A 185 kg sputtering head hangs on a hoist ram and swings aside by hand through 90 degrees. We need the ring on the ram that its latch drops into.

Heights are from the ram's 70 mm shoulder, angles anticlockwise from the working position. The seat is 62 mm across and 22 mm high, under a 60 mm neck. It has a reamed hole for a 5 mm dowel at 12.5 mm and 270 degrees. A thrust ring, 94 mm across, carries the head and lies on your part at 25 mm.

The latch finger is 16 mm wide and spans 0 to 18 mm. Once the head has seated, the ram sinks 6 mm further and the finger must still hold. Its nose is at radius 41 mm when home. Lifted, it leans: its top is then at 49.3 mm and its foot at 51.2 mm. It must latch at 0 and 90 degrees, but at 90 stay 3.5 mm further out, which keeps a safety switch open. Even lifted, it may not pass either end.

Someone may push with 300 N at 800 mm: 240 N m. 25 a year.

The ring is a thrust face, a latch plate and an end stop in one. I turn it from C45 hollow bar and mill the latch shapes.

It is 104 mm across and 25 mm high, so the finger stays on it when the ram sinks. The bore is 61.94 mm: free over the neck, and a 0.06 mm press fit on the seat. A reamed hole away from the notches takes a dowel, which fixes the angle.

Between the notches the rim is cut back to 96 mm. The lifted nose passes there, but meets the full rim at either end, and the thrust ring keeps its support.

Both notches are 16.1 mm wide. The first is cut to radius 38.5 mm, so the nose goes right home. In the second, a land at 44.5 mm holds it out by 3.5 mm. Only about 2.4 x 18 mm of flank works there: 240 N m / 46 mm = 5.2 kN, or 120 MPa, which C45 stands. The lifted nose has less to stop it at either end: as it leans, it catches only about 1.1 x 17 mm of the full rim. There 240 N m / 50.5 mm = 4.8 kN, or about 255 MPa, against a yield point of some 305 MPa for normalised C45. It holds, with little to spare.

The model, in OpenSCAD:

```openscad
// Ram collar. The lifted finger runs in the relieved quarter, and drops into a notch at either end:
// right home with the head in its working position, at -x, and onto a land with it swung aside, at -y.

$fn = 192;
eps = 0.01;

DOWEL_FIT = 4.98;  // reamed under size, to grip a 5 m6 dowel

RAM_SHOULDER = 1238;
THRUST_RING_Z = 1263;
FINGER_HALF = 8;
RAM_COLLAR_D = 104;
COLLAR_RELIEF_D = 96;
COLLAR_SEAT_D = 62;
LATCH_PLAY = 0.05;
NOTCH_R = 38.5;
NOSE_R = 41;
ASIDE_LIFT = 3.5;  // by which the second notch holds the finger further out, off its switch

high = THRUST_RING_Z - RAM_SHOULDER;
half = FINGER_HALF + LATCH_PLAY;

module rectangle(u0, u1, v0, v1) {
    translate([u0, v0]) square([u1 - u0, v1 - v0]);
}

module rounded_rectangle(width, height, r) {
    offset(r = r) square([width - 2 * r, height - 2 * r], center = true);
}

// A plain ring with a lead-in at each end.
module bush(inside, outside, length, lead = 0.3) {
    ri = inside / 2;
    ro = outside / 2;
    rotate_extrude()
        polygon([
            [ri + lead, 0], [ro - lead, 0],
            [ro, lead], [ro, length - lead],
            [ro - lead, length], [ri + lead, length],
            [ri, length - lead], [ri, lead]
        ]);
}

module relief() {
    difference() {
        rectangle(-RAM_COLLAR_D, 0, -RAM_COLLAR_D, 0);
        circle(d = COLLAR_RELIEF_D);
    }
    translate([-NOTCH_R - 2 * half, 0])
        rounded_rectangle(4 * half, 2 * half, 2.6);
    for (x = [2.8 - half, half - 2.8])
        translate([x, -NOTCH_R - ASIDE_LIFT - 2 * half])
            rounded_rectangle(5.6, 4 * half, 2.6);
    rectangle(-half / 2, half / 2, -RAM_COLLAR_D, -NOSE_R - ASIDE_LIFT);
}

module collar() {
    difference() {
        bush(COLLAR_SEAT_D - 0.06, RAM_COLLAR_D, high);
        translate([0, 0, -eps])
            linear_extrude(height = high + 2 * eps)
                relief();
        translate([0, 0, high / 2])
            rotate([-90, 0, 0])
                cylinder(d = DOWEL_FIT, h = RAM_COLLAR_D);
    }
}

collar();
```
